A transformer's 400 V coils are wound in copper foil. This conductor collects the current from the last turn of one coil and takes it to the star point. Distances are forward from the coil's axis and up from the foil's top edge.
- Foil: 380 mm tall and 0.4 mm thick, with a flat about 49 mm wide on its outside, 108 mm forward. Current must enter evenly over the full height.
- An insulating tube of 116 mm inside radius surrounds the foil and ends at +10 mm. A ring lies on it up to +20 mm, with a gap 60 mm wide at the front.
- A support 210 mm forward holds the lead down; its underside is at +28 mm.
- Star bar: 40 mm high, centred at -19 mm, with its rear face 265 mm forward.
- Current: 361 A steady, 9 kA in a fault.
- Permanent joints, in oil.
- 900 a year.

The foil is only 0.4 mm thick, so current collected at one point would crowd there. I let the lead itself run down the foil's whole 380 mm, to be welded along it. Copper bar of 40 x 5 mm then continues to the star bar in one piece, with two bends and no joint between.

The section carries 361/200 = 1.8 A/mm². The bar lies on the foil's flat, and its outer corners are 114.8 mm from the axis, inside the tube's 116 mm.

It rises through the ring's gap and then bends forward. The level run has its top at +28 mm, against the support, and its underside 3 mm above the ring. At the front it bends down behind the star bar and ends level with that bar's lower edge. The two lap over 40 x 40 mm, to be brazed, so the lead needs no holes. Both bends have an inside radius of 5 mm, equal to the thickness.

The model, in CadQuery:

```python
"""Neutral lead.

The coil's axis is x = y = 0, and forward is -y. z = 0 is the upper end of the insulating tube,
10 mm above the foil's top edge, so heights here are 10 less than in the brief.
"""

import cadquery as cq

SKID_H = 100
FLOOR_T = 6
FLOOR_Z = SKID_H + FLOOR_T
CORE_Y = 350
WINDOW_H = 460
CORE_STEPS = [(160, 57), (145, 88), (125, 115), (100, 137), (70, 154)]  # strip width, stack
STRIP_W = CORE_STEPS[0][0]
FOOT_T = 20
PAD_T = 3
YOKE_SPAN = WINDOW_H + STRIP_W
YOKE_ZS = [FLOOR_Z + FOOT_T + PAD_T + STRIP_W / 2 + k * YOKE_SPAN for k in (0, 1)]
CORE_Z = sum(YOKE_ZS) / 2
CLAMP_H = 140
CLAMP_T = 5
CLAMP_TOP = YOKE_ZS[1] + STRIP_W / 2 + PAD_T
CLAMP_ZS = (FLOOR_Z + FOOT_T + CLAMP_H / 2, CLAMP_TOP - CLAMP_H / 2)
COIL_H = 400
COIL_Z0, COIL_Z1 = CORE_Z - COIL_H / 2, CORE_Z + COIL_H / 2
LV_FLATS = (86, 108)
LV_MARGIN = 10
LV_H = COIL_H - 2 * LV_MARGIN
RING_T = 10
BLOCK_H = COIL_Z0 - RING_T - CLAMP_ZS[0] - CLAMP_H / 2
BAR_W, BAR_T = 40, 5
FINISH_BAR_R = LV_FLATS[1] + BAR_T / 2
LEAD_DEPTH = LV_MARGIN + LV_H
LINK_Y = 85
STAR_Z = 690
LEAD_BLOCK_T = 25
LEAD_SPACER_T = 10
PHASE_RISE = RING_T + BLOCK_H + CLAMP_T - LEAD_BLOCK_T - BAR_T / 2
NEUTRAL_RISE = PHASE_RISE - BAR_T - LEAD_SPACER_T

r = FINISH_BAR_R
rise = NEUTRAL_RISE
face_y = LINK_Y
end_z = STAR_Z - BAR_W / 2

y = face_y + BAR_T / 2 - CORE_Y
half_t = BAR_T / 2

lead = (
    cq.Workplane("YZ")
    .polyline([
        (-r + half_t, -LEAD_DEPTH),
        (-r + half_t, rise + half_t),
        (y - half_t, rise + half_t),
        (y - half_t, end_z - COIL_Z1),
        (y + half_t, end_z - COIL_Z1),
        (y + half_t, rise - half_t),
        (-r - half_t, rise - half_t),
        (-r - half_t, -LEAD_DEPTH),
    ])
    .close()
    .extrude(BAR_W / 2, both=True)
)

# bends: inside corners, then outside corners
lead = lead.edges("|X").edges(">>Z[-2]").fillet(BAR_T)
lead = lead.edges("|X").edges(">Z").fillet(2 * BAR_T)

result = lead
```
